A finger of a hand trainer bends at two joints. This link ties a fixed pin near the knuckle to a rocker that drives the middle joint.

Sizes are from the knuckle's axis with the finger straight, forward first, then toward the back of the hand:
- fixed pin at 0.4 and 20.3 mm;
- rocker's eye at 14.5 and 24.29 mm.

Requirements:
- An acetal bush, 5.04 mm outside, is pressed into each end and turns on a steel journal. The journals are made to suit the link's thickness.
- The force is 24 N at most, in either direction, limited by a slip clutch.
- The next finger's strap passes close outside, so the link may be 2 mm thick at most.
- It runs dry, indoors. Yearly need: 400.

The two pivots are 14.1 mm apart one way and 3.99 mm the other, so the eyes stand 14.65 mm apart. That length sets how the middle joint follows the knuckle.

A flat link does the job, laser-cut from 1.5 mm 6061 sheet, within the 2 mm allowed. The laser cuts the outline, but a press fit needs a truer hole, so both eyes are reamed to 5.00 mm. The bushes then have 0.04 mm of grip.

Each eye is 7.8 mm across, leaving 1.4 mm of metal round the bush. At 24 N that section sees 24 / (2 x 1.4 x 1.5) = 5.7 MPa, so strength doesn't govern. The waist is 4.5 mm wide and runs into the eyes through 6 mm hollows. Both ends are the same, so the link can't be fitted the wrong way round.

The part in FreeCAD (millimetres):

```python
"""Pull link, drawn flat from z = 0 up: the fixed pin's eye is at the origin and X runs to the rocker's eye.
ANCHOR and ROCKER_AT are from the knuckle's axis, with the back of the hand toward -Y."""

import math
import FreeCAD as App
import Part
from FreeCAD import Vector

ANCHOR = (0.4, -20.3)
ROCKER_AT = (2.5, -31.5)
PULL_ARM = (14, 121)  # length, angle
LINK_T, LINK_EYE_R, LINK_WAIST, LINK_BLEND = 1.5, 3.9, 4.5, 6
BUSH_D = 5


def on_arc(radius, angle, centre=(0, 0)):
    return centre[0] + radius * math.sin(math.radians(angle)), centre[1] - radius * math.cos(math.radians(angle))


def link_length():
    """Between the eyes of the pull link."""
    return math.dist(ANCHOR, on_arc(*PULL_ARM, ROCKER_AT))


def lever_outline(length):
    """Two equal eyes, joined by straight flanks and a hollow blend on each side of the waist."""
    side = LINK_WAIST / 2 + LINK_BLEND
    neck = length / 2

    # Angle of the normal to the flank between the first eye and the lower blend
    a = math.atan2(-side, neck) - math.acos((LINK_EYE_R + LINK_BLEND) / math.hypot(neck, side))
    eye_x, eye_y = LINK_EYE_R * math.cos(a), -LINK_EYE_R * math.sin(a)
    blend_x, blend_y = neck - LINK_BLEND * math.cos(a), side + LINK_BLEND * math.sin(a)

    p1 = Vector(eye_x, -eye_y, 0)
    p2 = Vector(blend_x, -blend_y, 0)
    p3 = Vector(length - blend_x, -blend_y, 0)
    p4 = Vector(length - eye_x, -eye_y, 0)
    p5 = Vector(length - eye_x, eye_y, 0)
    p6 = Vector(length - blend_x, blend_y, 0)
    p7 = Vector(blend_x, blend_y, 0)
    p8 = Vector(eye_x, eye_y, 0)

    return Part.Wire([
        Part.LineSegment(p1, p2).toShape(),
        Part.Arc(p2, Vector(neck, -LINK_WAIST / 2, 0), p3).toShape(),
        Part.LineSegment(p3, p4).toShape(),
        Part.Arc(p4, Vector(length + LINK_EYE_R, 0, 0), p5).toShape(),
        Part.LineSegment(p5, p6).toShape(),
        Part.Arc(p6, Vector(neck, LINK_WAIST / 2, 0), p7).toShape(),
        Part.LineSegment(p7, p8).toShape(),
        Part.Arc(p8, Vector(-LINK_EYE_R, 0, 0), p1).toShape(),
    ])


length = link_length()
holes = (BUSH_D, BUSH_D)

part = Part.Face(lever_outline(length)).extrude(Vector(0, 0, LINK_T))
for x, diameter in zip((0, length), holes):
    part = part.cut(Part.makeCylinder(diameter / 2, LINK_T + 2, Vector(x, 0, -1)))

result = part
Part.show(result)
```
